This is the underside of a drone's left wing; x runs outboard, y aft. The root is at x 108 with its leading edge at y 426, and at x 1150 the leading edge is at y 564. The trailing edge is straight at y 700. Beyond x 1150 the tip curls up to x 1250. It joins an upper skin round the edge, and up to x 1100 ribs, spar and webs inside leave at most 36 unsupported. It makes room for an aileron 500 long, centred at x 850 and hinged at y 660; a servo cover 54 × 38 from x 630 to 684, its front edge near y 598; a controller cover 196 × 44, centred at x 540, y 546; a boom socket 44 × 11, long side along y, at x 402, y 542.5; and two bosses 9 in diameter at x 402, y 512 and 641. Air load reaches 0.9 kPa, and sun warms it by 20 K against carbon strips. Yearly need: 150.

Air pressure is small over 36 mm bays, so heat decides the wall. A flat strip buckles at a strain of about 3.6 (t/b)². For 0.8 mm ABS over 36 mm that is 0.18 %, or 22 K at 80 millionths per kelvin, just over the 20 K asked.

ABS sheet is formed in a female mould, which gives the outside its finish and takes the curled tip in the same piece. The rim of the nose has draft, and the trailing edge is half of a 1 mm edge, the other half being the upper skin's. Behind 42 % of the chord the section is flat, so the aileron can be made from flat sheet.

All openings are routed or drilled from above after forming. The two covers have 0.4 mm of clearance on each side, and the aileron 1.2 mm at each end. The bosses pass holes of 9.5 mm, and the socket one of 45 × 12 mm, so the boom seats on metal and never on the skin.

The model, in CadQuery:

```python
"""Wing bottom left."""

import math
import cadquery as cq

WING_WALL = 0.8
SEAM = 0.1  # half the bond line between two half shells
BOND = 0.12  # bond line between a frame and its skin
LEAN = 0.05  # draft at the rim of a half shell, as a slope
LAND = 0.5  # half the thickness of a trailing edge
PAST = 0.6  # how far a hollow runs past the rim of its half shell
WING_TOP = ((0, 0), (0.6, 1.35), (2.5, 2.9), (7.5, 5), (15, 6.6), (30, 7.8), (45, 7.4), (65, 5.2))
WING_BOTTOM = ((0, 0), (0.6, 1.2), (2.5, 2.3), (7.5, 3.5), (15, 4.1), (28, 4.15), (42, 3.6))

WING_ROOT_X, WING_TE, TIP_THINNING = 108, 700, 0.6
# rows of x, leading edge, trailing edge, from the root out; a run of two is straight
WING_RUNS = (
    ((50, 418, WING_TE), (1150, 564, WING_TE)),
    ((1150, 564, WING_TE), (1168, 568, 701), (1185, 575, 704), (1200, 583, 708), (1214, 594, 712), (1226, 608, 716), (1236, 625, 719), (1244, 645, 721), (1250, 674, 723)),
)
TIP_START, TIP_END = WING_RUNS[-1][0][0], WING_RUNS[-1][-1][0]
WING_HEIGHT = 239  # of the chord at y = WING_TE
INCIDENCE = 2
TIP_RADIUS = 131
FLAP = (850, 500, 40, -205)  # the control surface: x of its middle, length, chord; then its servo's place along it
BOOM_X = 402
CUTTER_R = 1.6
POST_HOLE = 9.5
BOOM_PLUG = (44, 11)
BOOM_PLUG_Y = 542.5
BOOM_POSTS = (512, 641)  # screw y
ESC_BAY_X = 540
ESC_BAY_AT = 0.29
ESC_FRAME = (204, 52)
ESC_COVER = (196, 44)
TAPE = (18, 0.3)
FLAP_GAP = 0.5
FLAP_END_GAP = 1.2
SERVO = (30, 30, 10)
SERVO_COVER = (-15, 39, -11, 27)
PUSHROD = 51


def pairwise(items):
    """Each item with the next one."""
    return zip(items, items[1:])


def blend(rows, at):
    """The row at that place, on smooth curves that never overshoot the given rows."""
    steps = [b[0] - a[0] for a, b in pairwise(rows)]
    k = min(max(sum(row[0] <= at for row in rows) - 1, 0), len(steps) - 1)
    t, h, row = (at - rows[k][0]) / steps[k], steps[k], []
    for column in list(zip(*rows))[1:]:
        rates = [(b - a) / step for (a, b), step in zip(pairwise(column), steps)]
        slopes = [rates[0], *(2 * p * q / (p + q) if p * q > 0 else 0 for p, q in pairwise(rates)), rates[-1]]
        row.append((1 + 2 * t) * (1 - t) ** 2 * column[k] + t * (1 - t) ** 2 * h * slopes[k] + t * t * (3 - 2 * t) * column[k + 1] + t * t * (t - 1) * h * slopes[k + 1])
    return row


def foil(half, front, back, inset=0, past=0):
    """Half an aerofoil as (y, height): the points of its curve, the curve's end tangents and parameters, and the corners of its flat rear."""
    chord, slope = back - front, half[-1][1] / (100 - half[-1][0])
    marks = [math.sqrt(x) for x, _ in half]
    points = [cq.Vector(front + x * chord / 100, h * chord / 100 + LAND * min(x / 7.5, 1)) for x, h in half]
    ways = [cq.Vector(LEAN, 1) * (points[1].y / marks[1]), cq.Vector(1, -slope) * (chord * marks[-1] / 50)]
    if not inset:
        return points, ways, marks, [cq.Vector(back, LAND), cq.Vector(back, 0)]
    curve = cq.Edge.makeSpline(points, tangents=ways, parameters=marks, scale=False)
    tangents = [curve.tangentAt(mark, mode="parameter") for mark in marks]
    points = [p - cq.Vector(-t.y, t.x) * inset for p, t in zip(points, tangents)]
    foot = cq.Vector(points[0].x - LEAN * past, -past)
    return [foot, *points[1:]], ways, marks, [cq.Vector(points[-1].x + (points[-1].y + past) / slope, -past)]


def swept(inset, slope):
    """How much further back a hollow starts behind a leading edge with this sweep."""
    return inset * (math.hypot(1, slope) - 1)


def panel_row(x):
    """Leading and trailing edge at x."""
    run = next((run for run in WING_RUNS if x <= run[-1][0]), WING_RUNS[-1])
    return blend(run, x)


def panel_slope(x):
    """The angle at which the wing rises at x, in radians."""
    return math.asin(max(x - TIP_START, 0) / TIP_RADIUS)


def panel_seam(x, y):
    """The height of the seam between the two skins: a straight run and a curled tip."""
    rise = TIP_RADIUS * (1 - math.cos(panel_slope(x)))
    return WING_HEIGHT + rise + (WING_TE - y) * math.tan(math.radians(INCIDENCE))


def panel_place(x, up):
    """Puts a point (y, height) of the upper (1) or lower (-1) half aerofoil at x."""
    rise = cq.Vector(0, 0, up / math.cos(panel_slope(x)))
    return lambda p: cq.Vector(x, p.x, panel_seam(x, p.x)) + rise * (p.y + SEAM)


def panel_outline(x, up, inset=0, past=0):
    """The curve and the rear corners of the half aerofoil at x; the lower one grows slimmer along the curled tip."""
    (front, back), half = panel_row(x), WING_TOP if up > 0 else WING_BOTTOM
    if x > TIP_START:
        thinning = 1 - TIP_THINNING * ((x - TIP_START) / (TIP_END - TIP_START)) ** 1.5
        half = [(along, height * thinning) for along, height in half]
        front += swept(0.65 * inset, panel_row(x + 0.5)[0] - panel_row(x - 0.5)[0])
    place = panel_place(x, up)
    points, ways, marks, corners = foil(half, front, back, inset, past)
    tangents = [place(way) - place(cq.Vector(0, 0, 0)) for way in ways]
    curve = cq.Edge.makeSpline([place(p) for p in points], tangents=tangents, parameters=marks, scale=False)
    return curve, [place(p) for p in corners]


def panel_section(x, up, inset=0, past=0):
    """A section: the curve, then straight lines through the corners and back."""
    curve, corners = panel_outline(x, up, inset, past)
    corners = [curve.endPoint(), *corners, curve.startPoint()]
    return cq.Wire.assembleEdges([curve, *(cq.Edge.makeLine(a, b) for a, b in pairwise(corners))])


def panel_half(up, inset=0, past=0):
    """The lower (-1) half of a wing."""
    runs = [[row[0] for row in run] for run in WING_RUNS]
    runs[-1][-1] -= 1.3 * inset
    straight, tip = (
        cq.Solid.makeLoft([panel_section(x, up, inset, past) for x in run], len(run) == 2) for run in runs
    )
    return cq.Workplane(obj=straight).union(cq.Workplane(obj=tip))


def skin_point(x, y, up, inset=0):
    """The point of the upper (1) or lower (-1) skin at x, y."""
    curve, corners = panel_outline(x, up, inset)
    end = curve.endPoint()
    if y >= end.y:
        return end + (corners[0] - end) * ((y - end.y) / (corners[0].y - end.y))
    low, high = 0, math.sqrt((WING_TOP if up > 0 else WING_BOTTOM)[-1][0])
    for _ in range(50):
        middle = (low + high) / 2
        if curve.positionAt(middle, mode="parameter").y < y:
            low = middle
        else:
            high = middle
    return curve.positionAt((low + high) / 2, mode="parameter")


def flap_plane():
    """On the upper skin at the middle of the hinge line: x runs outboard along it, y aft."""
    x, y = FLAP[0], WING_TE - FLAP[2]
    origin = skin_point(x, y, 1)
    outboard = skin_point(x + 20, y, 1) - origin
    aft = skin_point(x, y + 1, 1) - skin_point(x, y - 1, 1)
    return cq.Plane(origin, outboard, outboard.cross(aft))


def flap_wedge():
    """The surface's thickness at the hinge and the angle between its skins."""
    top = flap_plane()
    a, b = (top.toLocalCoords(skin_point(FLAP[0], WING_TE - ahead, -1)) for ahead in (30, 5))
    slope = (b.z - a.z) / (b.y - a.y)
    return a.y * slope - a.z, math.atan(slope)


def flap_floor():
    """On the lower skin under the middle of the hinge line, facing into the wing."""
    thickness, wedge = flap_wedge()
    return cq.Location(flap_plane()) * cq.Location((0, 0, -thickness)) * cq.Location((0, 0, 0), (1, 0, 0), math.degrees(wedge))


HINGE_DEPTH = WING_WALL + TAPE[1] / 2
SERVO_Z = WING_WALL + BOND + SERVO[2] / 2


def hinge_above_floor():
    """The hinge line's y and z, seen from the lower skin."""
    thickness, wedge = flap_wedge()
    return (thickness - HINGE_DEPTH) * math.sin(wedge), (thickness - HINGE_DEPTH) * math.cos(wedge)


def servo_place():
    """On the lower skin under the servo's shaft. Arm, pushrod and horn make a parallelogram with the hinge."""
    y, z = hinge_above_floor()
    return flap_floor() * cq.Location((FLAP[3], y - math.sqrt(PUSHROD ** 2 - (z - SERVO_Z) ** 2), 0))


def seen_from_above(place, left, right, front, back, radius, depth=0):
    """A rectangle of a sloping plane as the router meets it."""
    corners = [
        (place * cq.Location((x, y, depth))).toTuple()[0][:2]
        for x, y in ((left, front), (right, front), (right, back), (left, back))
    ]
    sketch = cq.Sketch().polygon([*corners, corners[0]]).vertices().fillet(radius)
    return cq.Workplane("XY").placeSketch(sketch).extrude(400)


def chord_y(x, share):
    front, back = panel_row(x)
    return front + share * (back - front)


def esc_bay():
    """Under the middle of the controllers' frame, which rests on the lower skin along both its rails: x runs outboard, y aft."""
    def rails(x):
        return [skin_point(x, chord_y(x, ESC_BAY_AT) + way * ESC_FRAME[1] / 2, -1, WING_WALL + BOND) for way in (-1, 1)]
    (front, rear), (outer_front, outer_rear) = rails(ESC_BAY_X), rails(ESC_BAY_X + ESC_FRAME[0] / 2)
    outboard = outer_front + outer_rear - front - rear
    return cq.Location(cq.Plane((front + rear) * 0.5, outboard, outboard.cross(rear - front)))


def panel_openings():
    """Everything that is routed out of the lower skin of a wing."""
    _, length, chord = FLAP[:3]
    end = length / 2 + FLAP_END_GAP
    left, right, front, back = SERVO_COVER
    half_length, half_width = (side / 2 + 0.4 for side in ESC_COVER)
    return [
        seen_from_above(flap_floor(), -end, end, -FLAP_GAP, chord + 12, CUTTER_R),
        seen_from_above(servo_place(), left - 0.4, right + 0.4, front - 0.4, back + 0.4, 3, WING_WALL / 2),
        cq.Workplane("XY", origin=(BOOM_X, BOOM_PLUG_Y, 0))
        .rect(BOOM_PLUG[1] + 1, BOOM_PLUG[0] + 1)
        .extrude(400)
        .edges("|Z")
        .fillet(2),
        seen_from_above(esc_bay(), -half_length, half_length, -half_width, half_width, 4.4, -WING_WALL),
    ]


def panel_shell():
    inboard = cq.Workplane("XY").box(WING_ROOT_X, 800, 400, centered=False)
    return panel_half(-1).cut(panel_half(-1, WING_WALL, PAST)).cut(inboard)


def panel_skin():
    skin = panel_shell()
    for opening in panel_openings():
        skin = skin.cut(opening)
    # Where the boom's two screws pass
    for y in BOOM_POSTS:
        skin = skin.cut(cq.Workplane("XY", origin=(BOOM_X, y, 0)).circle(POST_HOLE / 2).extrude(400))
    return skin


result = panel_skin()
```
